This is the core of a folding pull handle on a server power module, 200,000 a year, and it must pass a hand's pull of 100 N into two pivots. Measured from the pivot axis, the panel lies 3.4 mm behind; the two ears' outer faces are 33.4 mm apart, each with a pin of 2.1 mm diameter and a spring washer 0.5 mm high that presses on the leg outside it. A stiff plastic grip, 39 wide and 5 high, will be moulded round its front between 8.8 and 19.1 mm ahead of the axis and must cover it on all sides, and the handle swings about 82 degrees up and down in dry indoor air.

A U of flat strip does this in one stamping: two legs outside the ears and a cross-bar for the grip. I use 301 stainless spring strip, 0.8 thick and 3.2 high, which needs no plating and keeps its shape against the washers.

The legs' inner faces are 34.4 apart, which leaves the washers their 0.5 on each side. Each leg ends in a 5 mm eye with a 2.2 hole. The eye's radius of 2.5 clears the panel by 0.9 as it turns. At the hole, 50 N on (5 − 2.2) x 0.8 mm² is 22 MPa.

The bar's middle line is 16.5 ahead of the axis, in the middle of the grip's own cross-bar, which runs from 13.9 to 19.1. Alone it would fail: a pull at its middle gives 100 x 35.2/4 = 880 Nmm if the legs give no help, and on so thin a strip that is about 2,600 MPa. The grip takes that bending, and the strip only ties it to the pivots. The bends have an inside radius of 3.2, four thicknesses, because hard strip cracks when folded tighter.

The model, in FreeCAD:

```python
"""Handle bail."""

import FreeCAD as App
import Part
from FreeCAD import Vector

T = 0.8  # sheet
EAR_X = 16.7
EYE_D = 5
PIVOT_D = 2.1
WASHER = 0.5  # fitted height of the wave washers that keep the handle where it is put (0.3 flat, 1 free)
BAIL_X, BAIL_H, BAIL_REACH = EAR_X + WASHER + T / 2, 3.2, 16.5


def block(width, depth, r):
    """Block from y = 0 down to -depth, with its two lower corners rounded."""
    box = Part.makeBox(width, depth, BAIL_H, Vector(-width / 2, -depth, -BAIL_H / 2))
    corners = [
        e for e in box.Edges
        if abs(e.CenterOfMass.z) < 1e-6 and e.CenterOfMass.y < -depth / 2
    ]
    return box.makeFillet(r, corners)


x = BAIL_X
bail = block(2 * x + T, BAIL_REACH + T / 2, 5 * T).cut(
    block(2 * x - T, BAIL_REACH - T / 2, 4 * T)
)
for s in (-1, 1):
    eye = Part.makeCylinder(EYE_D / 2, T, Vector(s * x - T / 2, 0, 0), Vector(1, 0, 0))
    # turn the seam of the cylinder into the leg, so that the rim stays one face
    eye = eye.rotated(Vector(0, 0, 0), Vector(1, 0, 0), 90)
    bail = bail.fuse(eye)

pivots = Part.makeCylinder(
    PIVOT_D / 2 + 0.05, 2 * (x + T), Vector(-x - T, 0, 0), Vector(1, 0, 0)
)
result = bail.cut(pivots).removeSplitter()
Part.show(result)
```
